This part ties a hand-worked roll manipulator to a lifter's carriage and carries its vertical swing pin. Take the carriage face as zero, and heights from the middle of its hole pattern: four M10 screws, ±20 mm across and ±140 mm high.

The pin is 11.9 mm in diameter and stands 59 mm ahead of the face. The swinging unit on it rests at height −169 and ends at +167.5. Behind the pin its tongue sweeps a radius of 47 mm. An index plunger, M16 × 1.5, enters from above, 34 mm ahead of the face. Four 8 mm gussets will be welded into the corners, flush with your sides, reaching 50 mm forward of the face.

A 200 kg roll pulls the pin forward at the top and back at the bottom with about 5 kN, and puts 2.2 kN down on the lower support. The tool is hosed down. Weight matters. We need 60 a year.

One C of 8 mm stainless 304, laser cut and folded, gives both pin supports and the carriage face in one piece. It is 354 mm high, which leaves 338 mm between the lugs: the swinging unit plus 1.5 mm of end play. At 5 kN the pin presses its hole with 5,000 / (12 × 8) = 52 MPa.

The bracket is 80 mm wide as far as the gussets reach, then the lugs taper to a 30 mm nose with 12 mm of metal ahead of the pin hole. A 60 × 240 mm window in the back saves about 0.9 kg. It leaves a 10 mm strip down each side and 14.5 mm of height to the M10 holes.

The two 12 mm pin holes are reamed in line after the gussets are welded, because welding moves the lugs. The upper lug is tapped M16 × 1.5 for the plunger.

The model, in CadQuery:

```python
"""Mounting bracket. x runs forward and z up; the carriage face lies at x = -91, the middle of its hole pattern at y = 0, z = 250.2."""

import math
import cadquery as cq

M10_CLEAR = 11
TUBE = 60
SWIVEL_TILT = 45
SWING_X = -32
PLATE, PLATE_R = 8, 8
MOUNT_X, MOUNT_W, MOUNT_DROPS = -91, 80, (88, 442)
MOUNT_NOSE, MOUNT_NOSE_W, MOUNT_SHOULDER = -14, 30, -38
MOUNT_HOLE_Y, MOUNT_HOLE_PITCH = 20, 280  # four M10 to the lifter's carriage
MOUNT_WINDOW_W, MOUNT_WINDOW_L, MOUNT_WINDOW_R = 60, 240, 16  # lightening window against the carriage
SWING_PIN_D = 12
CENTRE_LOCK_X = -57
DISC_T = 12
DISC_GAP = 8
FLANGE_T = 8
SETTINGS, PITCH, FIRST_SETTING = 9, 30, 150
HOOP_OVER = 10
HOOP_D = 12
HOOP_SLANT = 142
HOOP_LEAN = 26
DISC_BACK = DISC_GAP / 2 + DISC_T
FLANGE_FACE = DISC_BACK + FLANGE_T
LAST_SETTING = FIRST_SETTING + (SETTINGS - 1) * PITCH
SLOPE = math.sin(math.radians(SWIVEL_TILT))
SWIVEL_Z = LAST_SETTING + HOOP_OVER + HOOP_SLANT * math.sin(math.radians(HOOP_LEAN)) + HOOP_D / 2
TOP = SWIVEL_Z + FLANGE_FACE * SLOPE + TUBE / 2
MOUNT_TOP, MOUNT_BOTTOM = (TOP - drop for drop in MOUNT_DROPS)

height = MOUNT_TOP - MOUNT_BOTTOM
middle = (MOUNT_TOP + MOUNT_BOTTOM) / 2


def both_sides(half):
    """Corners of an outline that is symmetric about the x axis."""
    return half + [(x, -y) for x, y in reversed(half) if y]


mount_lug = both_sides([(MOUNT_X, MOUNT_W / 2), (MOUNT_SHOULDER, MOUNT_W / 2), (MOUNT_NOSE, MOUNT_NOSE_W / 2)])

# Inside of the folded channel, open towards the nose
inside = (
    cq.Workplane("XY")
    .box(-MOUNT_X, MOUNT_W, height - 2 * PLATE, centered=(False, True, True))
    .edges("|Y and <X")
    .fillet(PLATE_R)
    .translate((MOUNT_X + PLATE, 0, middle))
)

bracket = (
    cq.Workplane("XY", origin=(0, 0, MOUNT_BOTTOM))
    .polyline(mount_lug)
    .close()
    .extrude(height)
    .edges("|Z")
    .filter(lambda e: abs(e.Center().x - MOUNT_SHOULDER) < 0.1)
    .fillet(8)
    .edges("|Z")
    .filter(lambda e: abs(e.Center().x - MOUNT_NOSE) < 0.1)
    .fillet(12)
    .edges("|Y and <X")
    .fillet(PLATE_R + PLATE)
    .cut(inside)
)

carriage_face = cq.Workplane("YZ", origin=(MOUNT_X, 0, middle))
window = carriage_face.rect(MOUNT_WINDOW_W, MOUNT_WINDOW_L).extrude(PLATE).edges("|X").fillet(MOUNT_WINDOW_R)
mount_holes = (
    cq.Workplane("YZ", origin=(MOUNT_X, 0, middle))
    .rarray(2 * MOUNT_HOLE_Y, MOUNT_HOLE_PITCH, 2, 2)
    .circle(M10_CLEAR / 2)
    .extrude(PLATE)
)
swing_pin = cq.Workplane("XY", origin=(SWING_X, 0, MOUNT_BOTTOM)).circle(SWING_PIN_D / 2).extrude(height)
centre_lock = cq.Workplane("XY", origin=(CENTRE_LOCK_X, 0, MOUNT_TOP)).circle(16 / 2).extrude(-(PLATE + 1))  # M16 x 1.5 for the centre lock

result = bracket.cut(window).cut(mount_holes).cut(swing_pin).cut(centre_lock)
```
